Each end of a drone's landing skid needs a soft shoe that meets the ground first, grips it and takes the knock out of a landing.

- The skid is a round 18 mm tube.
- From the joint with the leg to the skid's end, 107 mm of tube is free.
- That joint is 24 mm across and must stay off hard ground.
- Worst landing: 412 N on each shoe.
- It must stay on without tools or upkeep, and a dealer must be able to pull it off.
- Sun, mud, stubble and crop chemicals.
- 2,000 a year.

A plain length of thick rubber tube can do all of this, so there is no mould to pay for. I take extruded EPDM, which stands sun, water and thinned spray well, and saw it to 107 mm so that it fills the free end of the skid. Oily crop concentrates swell EPDM, so a spill of those must be rinsed off.

The outside is 28 mm, and about 29 mm once the sleeve is stretched over the skid. That puts the rubber about 2.5 mm below the 24 mm joint on flat ground. The sleeve holds itself by friction, with no glue or clip, so the bore is 16.5 mm. An extruded bore of this size commonly varies by about 0.7 mm either way, which leaves a stretch of 0.8 to 2.2 mm. A 17.6 mm bore would stretch by only 0.4 mm over the skid, and some sleeves would be loose. Soapy water helps the sleeve on and off. The wall that cushions the landing is 5.75 mm as extruded, and about 5.5 mm on the skid. Both ends are cut square, and one butts against the leg joint.

The model, in CadQuery:

```python
"""Skid sleeve."""

import cadquery as cq

SKID_Z = 14
LEG_Y = 100
LEG_D = 18
TEE_RUN = 42
SKID_L, GRIP_D = 456, 2 * SKID_Z
GRIP_WALL = (GRIP_D - LEG_D + 1.5) / 2  # drawn unstretched: the bore is 1.5 under the skid, so that it grips even when extruded 0.7 wide
GRIP_L = SKID_L / 2 - LEG_Y - TEE_RUN / 2
d = GRIP_D
wall = GRIP_WALL
length = GRIP_L

result = (
    cq.Workplane("YZ")
    .circle(d / 2)
    .circle(d / 2 - wall)
    .extrude(length)
)
```
